This cover closes the upper front of a humanoid robot's torso, carries three cameras and takes a bonded armour plate; fifty are needed a year, for indoor use with knocks from visitors. From the midpoint between the shoulder axes, the frame offers four M3 threads facing sideways, 118 mm out, 57 mm forward, 11 and 86 mm down; 45 mm shoulder spindles turn on the axis, arm brackets sweep past 134 mm out, and the neck sweeps a 41 mm radius about a vertical axis 8 mm back. The upper arms can swing in to 10° past upright, with up to 82 N m; the chin's underside, 96 mm up and 70 mm forward, can nod 25° down about an axis 100 mm up and 8 mm back. The lens fronts sit 83 mm forward and 47 mm up in the middle, and 79 forward, 50 up and 48 to each side, on 12 mm barrels 11 mm long with 17 mm bodies behind; a converter reaches 82 mm forward up to 83 mm below the datum, and neighbouring covers meet this one 124 mm down and 6 mm back.

A curved cover with camera seats and inward posts would need a mould with slides, too much for fifty a year. Sintered PA12 gives it in one piece, then it is painted.

The wall is 2.5 mm. Four 9 mm posts reach in to the frame's edges, and each screw head bears on a 3 mm floor deep in its post, out of sight. At 264 mm the shell is 2 mm clear of each arm bracket. The shoulder holes are 50 mm, 2.5 mm clear of the spindles, and the 92 mm neck opening leaves 5 mm.

Two movements must end sooner than their drives would let them. An upper arm would meet the cover's side about 1° short of upright, beside the free edge, where 82 N m at 70 mm would press with some 1200 N, more than a 2.5 mm nylon edge can be trusted with. At 10° past upright it would reach in to 115 mm from the middle, inside the frame's edge at 118 mm, so no cover could clear it; the arm's designer is asked to have the motion program stop the arm 3° short of upright, which leaves 2 mm. The chin would meet the collar at a nod of about 22°, sooner with the head turned, and at 25° it would be 4 mm into it; the neck's designer is asked to have the nod stopped at 15°, which leaves 9 mm with the head straight, and at 10° while the head is tilted or the mouth open.

Each camera's barrel slides from behind into a 12.1 mm bore until its body stops on a 19 mm boss, which sets the lens depth before the glue cures. Sintering holds only about 0.3 mm, so the three bores are drilled out to 12.1 mm afterwards and masked when the cover is painted. The edges stand back 0.3 mm from each seam, so the painted covers don't rub.

CAD program (build123d, mm):

```python
"""Chest shell. The origin is on the floor, 1348 mm under the midpoint between the shoulder axes; z is up and the front faces -y."""

import math
from bisect import bisect
from collections import namedtuple
from dataclasses import dataclass
from functools import cache
from itertools import accumulate
from build123d import *

BOARD = 1.6
Thread = namedtuple("Thread", "pitch clearance counterbore head")
THREAD = {2: Thread(0.4, 2.4, 4.4, 3.8), 2.5: Thread(0.45, 2.9, 5, 4.5), 3: Thread(0.5, 3.4, 6, 5.5), 4: Thread(0.7, 4.5, 7.5, 7),
          5: Thread(0.8, 5.5, 9, 8.5), 6: Thread(1, 6.6, 11, 10), 8: Thread(1.25, 9, 14, 13)}
Motor = namedtuple("Motor", "d stack coil gap_d bore rim torque peak rpm grams")


@dataclass(frozen=True, kw_only=True)
class Mounting:
    """What the links see of a joint drive."""

    name: str
    d: float
    length: float
    proud: float  # the hub's face over the nose
    flange: float
    pilot: float
    way: float  # the bore for the cable
    count: int  # screws on each circle
    out_m: float
    out_pcd: float
    case_m: float
    case_pcd: float
    cover_m: float
    cover_pcd: float
    socket_y: float
    pin: float  # two spring pins key the link to the output
    rated: float  # N m
    peak: float
    ratio: int
    dish: float = 0  # how far the cover's middle stands out past its rim
    brake: bool = False

    rim_z = property(lambda s: s.dish - s.length)


@dataclass(frozen=True, kw_only=True)
class Actuator(Mounting):
    """A bought hollow-shaft joint actuator, for the arms, the ankles and the neck."""

    speed: float
    watts: int
    grams: int
    seams: tuple  # of its nose and its cover, behind the output face

    hub_z = property(lambda s: -3.5 * s.out_m)
    pin_z = -6


@dataclass(frozen=True, kw_only=True)
class Drive(Mounting):
    """A planetary drive for hip or knee, built from its parts."""

    race: tuple  # crossed roller bearing: bore, outside, width
    motor: Motor
    gear_d: float
    gear_bore: float

    bearing = (17, 26, 7)  # double-row rotor bearing
    lip, gear, sun, cover, board_pcd, tube = 2.5, 12, 24, 2.5, 72, 12
    race_top = property(lambda s: -s.proud - s.lip)
    race_z = property(lambda s: s.race_top - s.race[2])
    hub_z = property(lambda s: s.race_top - 2.5)
    gear_z = property(lambda s: s.race_z - s.gear)
    input_top = property(lambda s: s.race_z - 2.6)
    wall_z = property(lambda s: s.gear_z - 3)
    bearing_z = property(lambda s: s.wall_z + 1.2)
    input_z = property(lambda s: s.bearing_z + s.bearing[2])
    stack_top = property(lambda s: s.wall_z - 1 - s.motor.coil)
    cover_z = property(lambda s: s.cover - s.length)
    seat_z = property(lambda s: s.cover_z + s.dish)
    pin_z = property(lambda s: s.hub_z - s.pin - 1)
    board_z = property(lambda s: s.cover_z + 1)
    tube_z = property(lambda s: s.board_z + BOARD + 1)
    speed = property(lambda s: s.motor.rpm * 6 / s.ratio)


HIP_DRIVE = Drive(name="Hip", d=104, length=70, proud=9, flange=55, pilot=20, way=10.5, count=6, out_m=5, out_pcd=38, case_m=4, case_pcd=93, cover_m=4, cover_pcd=94.5, socket_y=22, pin=5,
                  rated=60, peak=155, ratio=50, dish=5.5, race=(50, 80, 13), motor=Motor(85, 13, 4, 63, 51, 2.2, 1.4, 4.5, 2900, 370), gear_d=100, gear_bore=74)
ARM_DRIVE = Actuator(name="Arm", d=74, length=74, proud=2, flange=45, pilot=16, way=8.5, count=6, out_m=4, out_pcd=30, case_m=3, case_pcd=65, cover_m=3, cover_pcd=67, socket_y=16, pin=4,
                     rated=42, peak=82, ratio=120, brake=True, speed=200, watts=210, grams=1100, seams=(26.5, 70.5))
HIP_X = 94
YAW_Z = 940
SHOULDER_Z = 1348
NECK_Y = 8
WALL = 2.5
SEAM = 0.3
POST_FLOOR = 3
PELVIS_Z = YAW_Z + 1
PELVIS_T = 20
PELVIS_R = 58
CAGE_Y, CAGE_T = 54, 6
LOWER_POSTS, UPPER_POSTS = [(68, 1008), (95, 1075)], [(118, 1262), (118, 1337)]
TORSO_ROWS = [(930, -56, 56, -84, 84, 2.8, 3), (965, -72, 72, -86, 90, 2.8, 3), (1000, -102, 102, -88, 98, 2.8, 3), (1030, -119, 119, -90, 106, 2.8, 3), (1060, -122, 122, -92, 111, 2.8, 3),
              (1137, -116, 116, -94, 118, 2.8, 3), (1205, -124, 124, -97, 124, 3, 3), (1240, -130, 130, -100, 126, 3.1, 3), (1283, -132, 132, -104, 126, 3.2, 3), (1330, -132, 132, -104, 122, 3.2, 3),
              (1370, -130, 130, -96, 110, 3.2, 3), (1396, -125, 125, -81, 92, 3.2, 3), (1410, -116, 116, -67, 78, 3.2, 3), (1417, -102, 102, -52, 64, 3.2, 3)]
TORSO_SPLIT_Y, TORSO_SPLIT_Z, NECK_HOLE, HIP_RING, HIP_DOME = 6, 1224, 92, 32, 17
COLLAR_EYES = [(0, -84, 1395), (48, -80, 1398)]
ADD = Mode.ADD
CUT = Mode.SUBTRACT
X = Vector(1, 0, 0)
Y = Vector(0, 1, 0)


def toward(point, way):
    """A place at point whose z runs along way."""
    return Location(Plane(Vector(point), z_dir=Vector(way)))


def both(points):
    """The points and their mirror images across x = 0."""
    return [(s * p[0], *p[1:]) for p in points for s in ((1, -1) if p[0] else (1,))]


def block(x0, x1, y0, y1, z0, z1, mode=ADD):
    with Locations((x0, y0, z0)):
        Box(x1 - x0, y1 - y0, z1 - z0, align=Align.MIN, mode=mode)


def peg(d, start, end, mode=ADD):
    run = Vector(end) - Vector(start)
    with Locations(toward(start, run)):
        Cylinder(d / 2, run.length, align=(Align.CENTER, Align.CENTER, Align.MIN), mode=mode)


def spun(profile):
    """The solid of revolution of a profile of (diameter, z)."""
    return Solid.revolve(Face(Wire.make_polygon([(d / 2, 0, z) for d, z in profile])), 360, Axis.Z)


def turned(profile, at=Location(), mode=ADD):
    add(at * spun(profile), mode=mode)


def sink(steps, points, way):
    """Holes that enter at points on a face that looks along way; steps: (diameter, depth), the widest first."""
    profile, top = [(0, 0)], 0
    for d, depth in steps:
        profile, top = [*profile, (d, -top), (d, -depth)], depth
    add([toward(p, way) * spun([*profile, (0, -top)]) for p in points], mode=CUT)


def bore(d, points, way, depth):
    sink([(d, depth)], points, way)


def clear(m, points, way, depth, sunk=0.0):
    """Clearance holes for screws, counterbored by sunk."""
    sink([(THREAD[m].counterbore, sunk)] * bool(sunk) + [(THREAD[m].clearance, depth)], points, way)


def smooth(rows, z):
    """The row at z, on curves that pass through the given rows and never overshoot them."""
    k = min(max(bisect([r[0] for r in rows], z) - 1, 0), len(rows) - 2)
    rates = [[(v - u) / (b[0] - a[0]) for u, v in zip(a, b)] for a, b in zip(rows, rows[1:])]
    slopes = [rates[0], *([2 * p * q / (p + q) if p * q > 0 else 0 for p, q in zip(a, b)] for a, b in zip(rates, rates[1:])), rates[-1]]
    h = rows[k + 1][0] - rows[k][0]
    t = (z - rows[k][0]) / h
    return [(1 + 2 * t) * (1 - t) ** 2 * a + t * (1 - t) ** 2 * h * p + t * t * (3 - 2 * t) * b + t * t * (t - 1) * h * q for a, b, p, q in zip(rows[k], rows[k + 1], slopes[k], slopes[k + 1])]


def stations(rows, step):
    """Heights at even steps along the surface."""
    fine = [smooth(rows, rows[0][0] + (rows[-1][0] - rows[0][0]) * k / 400) for k in range(401)]
    run = [0, *accumulate(math.hypot(b[0] - a[0], max(abs(v - u) for u, v in zip(a[1:5], b[1:5]))) for a, b in zip(fine, fine[1:]))]
    count = min(max(round(run[-1] / step), 8), 36)
    return [smooth(list(zip(run, (r[0] for r in fine)))[::10], run[-1] * k / count)[1] for k in range(count + 1)]


def section(z, x0, x1, y0, y1, front, back):
    """An outline that is widest at y = 0: fullness 2 is an ellipse, 6 nearly square."""
    x, half, edges = (x0 + x1) / 2, (x1 - x0) / 2, []
    for depth, power in ((y0, front), (y1, back)):
        turns = [k * math.pi / 200 for k in range(201)]
        fine = [Vector(x + half * math.copysign(abs(math.cos(t)) ** (2 / power), math.cos(t)), depth * abs(math.sin(t)) ** (2 / power) * (0 < k < 200), z) for k, t in enumerate(turns)]
        run = [0, *accumulate((b - a).length for a, b in zip(fine, fine[1:]))]
        spots = [(bisect(run, s := run[-1] * k / 14) - 1, s) for k in range(1, 14)]
        points = [fine[0], *(fine[i] + (fine[i + 1] - fine[i]) * ((s - run[i]) / (run[i + 1] - run[i])) for i, s in spots), fine[-1]]
        ways = [Y * math.copysign(run[-1] / 14, way * depth) for way in (1, -1)]
        edges.append(Edge.make_spline(points, ways, parameters=list(range(15)), scale=False))
    return Wire(edges)


def inset(rows, wall):
    """Rows moved in by wall, square to the surface."""
    near = [(rows[max(k - 1, 0)], rows[min(k + 1, len(rows) - 1)]) for k in range(len(rows))]
    return [(r[0], *(r[i] + wall * min(math.hypot(1, (b[i] - a[i]) / (b[0] - a[0])), 4) * (1 if i % 2 else -1) for i in range(1, 5)), *r[5:]) for r, (a, b) in zip(rows, near)]


@cache
def lofted(rows):
    return Solid.make_loft([section(*smooth(rows, z)) for z in stations(rows, 14)])


def sculpt(rows, wall=0.0, roof=False):
    """A smooth solid through rows. With a wall it is the room inside, open at both ends or under a roof; a negative wall grows it."""
    if wall:
        kept = [*(r for r in rows if r[0] < rows[-1][0] - wall - 1), smooth(rows, rows[-1][0] - wall)] if roof else rows
        rows, past = inset(kept, wall), math.copysign(0.5, wall)
        rows = [(rows[0][0] - past, *rows[0][1:]), *rows[1:-1], (rows[-1][0] + past * (not roof), *rows[-1][1:])]
    return lofted(tuple(rows))


def gem(points):
    """The faceted solid that wraps the points."""
    return ConvexPolyhedron(points, mode=Mode.PRIVATE)


def hollow(room, posts, d=11):
    """Cuts the room out of a shell but for its screw posts, (foot, way)."""
    with BuildPart() as left:
        add(room)
        for foot, way in posts:
            peg(d, foot, Vector(foot) + way * 120, CUT)
    add(left.part, mode=CUT)


def post_holes(m, posts):
    for foot, way in posts:
        clear(m, [Vector(foot) + way * (POST_FLOOR + 70)], way, POST_FLOOR + 70, sunk=70)


def torso_posts(spots, side):
    return [((s * x, side * (CAGE_Y + CAGE_T / 2), z), X * s) for x, z in spots for s in (1, -1)]


def torso_quarter(front, upper):
    """Cuts all away but one of the four shells."""
    block(-200, 200, *((TORSO_SPLIT_Y - SEAM, 200) if front else (-200, TORSO_SPLIT_Y + SEAM)), 900, 1500, CUT)
    block(-200, 200, -200, 200, *((900, TORSO_SPLIT_Z + SEAM) if upper else (TORSO_SPLIT_Z - SEAM, 1500)), CUT)


def torso_room(front, upper):
    posts = torso_posts(UPPER_POSTS if upper else LOWER_POSTS, -1 if front else 1)
    hollow(sculpt(TORSO_ROWS, WALL, roof=True), posts, 9)
    torso_quarter(front, upper)
    post_holes(3, posts)
    if upper:
        peg(ARM_DRIVE.flange + 5, (-150, 0, SHOULDER_Z), (150, 0, SHOULDER_Z), CUT)
        peg(NECK_HOLE, (0, NECK_Y, 1400), (0, NECK_Y, 1450), CUT)
    else:
        block(-70, 70, -CAGE_Y - 3, CAGE_Y + 3, 900, PELVIS_Z + PELVIS_T + 2, CUT)
        ring, top = YAW_Z + HIP_RING + 5, YAW_Z - HIP_DRIVE.rim_z + HIP_DOME + 1
        for x in (HIP_X, -HIP_X):
            turned([(0, 900), (2 * PELVIS_R + 3, 900), (2 * PELVIS_R + 3, ring), (HIP_DRIVE.d + 8, ring), (HIP_DRIVE.d + 8, top - 12), (HIP_DRIVE.d - 24, top), (0, top)], Pos(x, 0), CUT)


with BuildPart() as shell:
    add(sculpt(TORSO_ROWS))
    add(gem(both([(42, -89, 1384), (59, -76, 1409), (30, -80, 1411), (64, -78, 1392), (58, -50, 1418), (50, -60, 1384)])))  # camera panel
    add(gem(both([(18, -112, 1354.5), (36, -103, 1366), (24, -108, 1365), (40, -88, 1381), (18, -90, 1354.5)])))  # bib
    for side in (1, -1):
        add(gem([(side * x, y, z) for x, y, z in ((72, -60, 1414), (106, -38, 1416), (108, 4, 1419), (78, 4, 1421), (80, -82, 1390), (114, -48, 1392), (90, 4, 1400))]))  # shoulder ridges
    torso_room(True, True)
    for x, y, z in both(COLLAR_EYES):
        peg(19, (x, y - 1, z), (x, y + 12, z))
        sink([(16, 11), (12.1, 40)], [(x, y - 10, z)], -Y)
        bore(17.5, [(x, y + 24, z)], Y, 12)

result = shell.part
```
